Wrist joint of a robot arm; z runs from the seam between the links (z = 0) into the joint.
- Job: hold the main bearing's outer ring in its case, and carry the output's oil seal.
- Bearing: outer ring 80 mm across, front face at z = 12.5. A shim, nominally 0.2 mm and chosen per joint, goes before it; the ring is to be nipped by 0.03 mm.
- Gear case: bore 80 mm, front face at z = 11. Threads on a 46 mm radius: eight M3 from 0°, two M3 at 22.5° and 202.5°, a 4 mm dowel at 112.5°.
- Housing: bore 79 mm; its inner face at z = 7 bears on this piece. Eight M3 screws come through it into the case.
- Seal 60 × 70 × 4; its track turns at z = 1 to 10, 60.6 mm across.
- The drive must hold together on the bench before it enters the housing.
- Loads: 100 Nm tilt, 50 Nm torque. Grease inside, IP54 outside.
- 1,500 a year.

Everything here is concentric, so it is one turned ring of 6061-T6, cut from tube and anodised.

A 4 mm flange, 101 mm across, fills the space between housing and case. On one side a nose of 78.88 mm centres the drive in the housing. On the other a 79.96 mm pilot enters the case by 1.33 mm and ends at z = 12.33, which with the 0.2 mm shim gives the 0.03 mm nip.

The seal sits in a 70 mm bore against a 1.5 mm lip. The lip's 64 mm hole clears the turning track by 1.7 mm.

Tilt loads the outermost of the eight screws with 2 × 100 / (8 × 0.046) = 543 N, little for an M3. They pass through 3.4 mm holes. Two more holes are countersunk from the housing's side, so two M3 screws hold the drive together on the bench with their heads below the face.

The part in build123d (millimetres):

```python
"""Clamp ring 20."""

import math
from build123d import *

class Sizes:
    """A named list of sizes; like= takes over those of another list."""

    def __init__(self, like=None, **sizes):
        vars(self).update(vars(like) if like else {}, **sizes)


def polar(radius, angle):
    return radius * math.cos(math.radians(angle)), radius * math.sin(math.radians(angle))


def circle_of(radius, count, start=0):
    return [polar(radius, start + k * 360 / count) for k in range(count)]


RATIO, EFFICIENCY = 100, 0.8
PLAY, MILLED_PLAY = 0.02, 0.06  # off the radius of a spigot in a turned bore, and in a milled one
HUB_OVER = 0.04
SHIM, NIP = 0.2, 0.03
LEAD_IN = 0.4
CLEARANCE = {2.5: 2.9, 3: 3.4, 4: 4.5, 5: 5.5, 6: 6.6, 8: 9}
BAND = 1.5
SOCKET_WALL = 5.5
O_RING = Sizes(cord=1.5, deep=1.15, room=2, lip=1.3, stretch=1.02, step=0.7, land=3.2, ramp=4.4)  # squeezed 23%, its groove 77% full


def groove(floor, mouth, low, width):
    return Sizes(floor=floor, mouth=mouth, low=low, high=low + width, width=width)


def socket_sizes(radius, width, screw, length, count, rim):
    bore = radius - BAND - SOCKET_WALL
    seal = bore - O_RING.step
    return Sizes(radius=radius, seat=radius - BAND, bore=bore, seal=seal, width=width, screw=screw, length=length, inner=bore - rim,
                 groove=groove(seal - O_RING.deep, seal, O_RING.lip - width, O_RING.room), sunk=SOCKET_WALL + rim - length, screw_z=-width / 2 - 0.5,
                 angles=[(k + 0.5) * 360 / count for k in range(count)], key_angle=360 / count)


WRIST_SOCKET = socket_sizes(65, 16, 4, 10, 12, 6)
PAD_Z = 7
CASE_Z = 11
BEARING_Z = 12.5
SHIM_Z = BEARING_Z + NIP - SHIM
CLAMP_NOSE, OUTPUT_SEAL_Z, SEAL_WIDTH = 3, 4.5, 4
SPLINE_PILOT = 3
SPLINE_SCREWS, CUP_SCREWS = 16, 8
BALL_WIDTH = 7
WASHER_HEIGHT = 2
SPLINE_GRIP = 3.5
CAM_HUB = 4
KEEPER_SINK = 7
SNAP_RING = Sizes(thick=1, wall=2, deep=0.5, gap=2)
STANDOFF = 55
SMALL_PLUGS = {"axis": [(-29, 0), (-31, -13), (-33, 12)], "side": [(29, -3), (18, -3), (30, 9)], "motor": (0, -43), "winding": (-14, -44), "brake": (-46, 0),
               "motor encoder": (9, 45), "joint encoder": (-9, 45), "torque": (-17, 0), "cap": (28, 20)}


def drive_sizes(**given):
    """Adds the radii and the stations along the axis that follow from the catalogue parts."""
    s = Sizes(**given)
    s.bolt_r = s.bearing_od / 2 + s.mount_screw + 3
    s.case_r = s.bolt_r + 4.5
    s.bulkhead_r = s.seal_r + 9.5
    s.body_r = s.spline_od / 2 + 3.5
    s.hub_r, s.tube_r = s.boss_d / 2, s.tube / 2
    s.tie_r = s.stator_od / 2 + s.tie_screw / 2 + 3.8
    s.motor_r = s.tie_r + 3.5
    s.seat_r = max(s.plate_r, s.motor_r)
    s.ledge_r = s.stator_od / 2 - s.stator_rim + 1
    s.drum_r = s.journal / 2 + 2 + HUB_OVER if s.hubbed else s.rotor_bore / 2 - 0.015
    s.sensor_z = BEARING_Z + s.bearing_width
    s.cup_z = s.sensor_z + s.sensor
    s.spline_z = s.cup_z + s.cup_depth
    s.plate_z = s.spline_z + s.spline_width
    s.tube_seal_z, s.shaft_seal_z = s.spline_z - CAM_HUB, s.plate_z + 1.5 + SEAL_WIDTH  # their backs; the lips face the gear
    s.carrier_z = s.plate_z + SPLINE_GRIP + s.gear_screw + 0.2
    s.front_ball_z, s.stack_z = s.plate_z + 7, s.plate_z + s.stack_gap
    s.tie_z = s.plate_z - (1 if s.stator_od > s.spline_od else SPLINE_PILOT)
    s.collar_z = s.stack_z + s.stack + 2
    s.rear_ball_z = s.collar_z + 3.5
    s.brake_z = s.rear_ball_z + BALL_WIDTH + WASHER_HEIGHT + 2
    s.board_z = s.brake_z + STANDOFF
    s.ring_r, s.bracket_r = s.brake_r - 8, s.brake_r + 2
    s.posts = [(x, side * y) for x, y in s.posts for side in (1, -1)]
    s.lug_angles = [45 + 90 * k + a for k in range(4) for a in s.lugs]
    s.cup_spots, s.spline_spots = circle_of(s.cup_pcd / 2, CUP_SCREWS, 180 / CUP_SCREWS), circle_of(s.spline_pcd / 2, SPLINE_SCREWS, 180 / SPLINE_SCREWS)
    s.tie_spots = circle_of(s.tie_r, 4, s.tie_angle)
    s.seat_flat = max(s.stator_od / 2, round(s.tie_spots[0][0]) + 0.5) + 3.5
    s.shaft_groove = groove(s.journal / 2 - SNAP_RING.deep, s.journal / 2 + 0.2, s.front_ball_z - SNAP_RING.thick, SNAP_RING.thick)
    s.plate_groove = groove(s.ball_od / 2 + SNAP_RING.deep, s.ball_od / 2, s.front_ball_z + BALL_WIDTH, SNAP_RING.thick)
    s.amps, s.peak_amps = (round(torque / (RATIO * EFFICIENCY) * s.motor_amps / s.motor_torque, 1) for torque in (s.rated, s.peak))
    return s


SMALL = drive_sizes(
    size=20, socket=WRIST_SOCKET, rated=35, peak=50, speed=225, motor_torque=0.5, motor_amps=5.5, phase_leads=1, lead_notch=10, plugs=SMALL_PLUGS,
    bearing_bore=50, bearing_od=80, bearing_width=13, seal_r=30, mount_screw=3, mount_count=8,
    web=6, sensor=7, spoke=4, lug_r=22, lugs=(-15, 15), lug_screw=3, lug_length=25, amplifier_r=36,
    spline_od=70, spline_width=7.5, spline_pcd=62, pitch_d=50.8, cup_depth=21.3, boss_d=32, boss=4.3, cup_bore=16, cup_pcd=24,
    cup_screw=5, cup_length=12, gear_screw=3, spline_length=16,
    stator_od=60, stator_id=43, stator_rim=1.8, slots=18, poles=20, stack=10, stack_gap=19, winding=4.5, rotor_bore=33, hubbed=False,
    journal=25, ball_od=37, washer_strip=0.5, tail=22, shaft_bore=18, tube=15, tube_ball_od=21, bridge=26, tie_screw=3, tie_length=45, tie_angle=45,
    brake_r=30, plate_r=52, posts=[(23, 35), (-24, 41)])
ABOVE = (Align.CENTER, Align.CENTER, Align.MIN)


def chamfered(section):
    """A half section (r, z), anticlockwise, with a lead-in on each square outside corner."""
    points = [Vector(*p) for p in section]
    out = []
    for a, b, c in zip(points[-1:] + points, points, points[1:] + points[:1]):
        u, v = (b - a).normalized(), (c - b).normalized()
        square = u.cross(v).Z > 0.99 and b.X > 0 and min((b - a).length, (c - b).length) > 2 * LEAD_IN + 0.15
        out += [b - u * LEAD_IN, b + v * LEAD_IN] if square else [b]
    return [(round(p.X, 3), round(p.Y, 3)) for p in out]


def turned(section):
    """The solid that a half section (r, z) sweeps round z."""
    return Solid.revolve(Face(Wire.make_polygon([(-r, 0, z) for r, z in section])), 360, Axis.Z)


def holes(kind, d, spots, start, end, blind=False):
    """A pattern of holes along z. kind: drill, tap, ream, or flat for a counterbore."""
    return Sizes(kind=kind, d=d, spots=spots, start=start, end=end, blind=blind)


def bores(patterns):
    return [Solid.make_cylinder(p.d / 2, abs(p.end - p.start), Plane((x, y, min(p.start, p.end)))) for p in patterns for x, y in p.spots]


def mount_spots(s):
    """Mounting screws, clamp ring screws and the dowel share one circle."""
    step = 180 / s.mount_count
    return circle_of(s.bolt_r, s.mount_count), circle_of(s.bolt_r, 2, step), [polar(s.bolt_r, 90 + step)]


def clamp_ring_section(s):
    lip, seal, pilot = s.seal_r + 2, s.seal_r + 5, s.bearing_od / 2 - PLAY
    return chamfered([(lip, CLAMP_NOSE), (s.bulkhead_r - MILLED_PLAY, CLAMP_NOSE), (s.bulkhead_r - MILLED_PLAY, PAD_Z), (s.case_r, PAD_Z), (s.case_r, CASE_Z),
                      (pilot, CASE_Z), (pilot, SHIM_Z), (seal, SHIM_Z), (seal, OUTPUT_SEAL_Z), (lip, OUTPUT_SEAL_Z)])


def clamp_ring_holes(s):
    screws, keepers, dowel = mount_spots(s)
    return [holes("drill", CLEARANCE[s.mount_screw], screws, PAD_Z, CASE_Z), holes("drill", CLEARANCE[3], keepers, PAD_Z, CASE_Z),
            holes("drill", CLEARANCE[4], dowel, PAD_Z, CASE_Z)]


s = SMALL

with BuildPart() as clamp:
    add(turned(clamp_ring_section(s)))
    add(bores(clamp_ring_holes(s)), mode=Mode.SUBTRACT)
    with Locations(*[(x, y, PAD_Z) for x, y in mount_spots(s)[1]]):
        Cone(KEEPER_SINK / 2, 0, KEEPER_SINK / 2, align=ABOVE, mode=Mode.SUBTRACT)

result = clamp.part
```
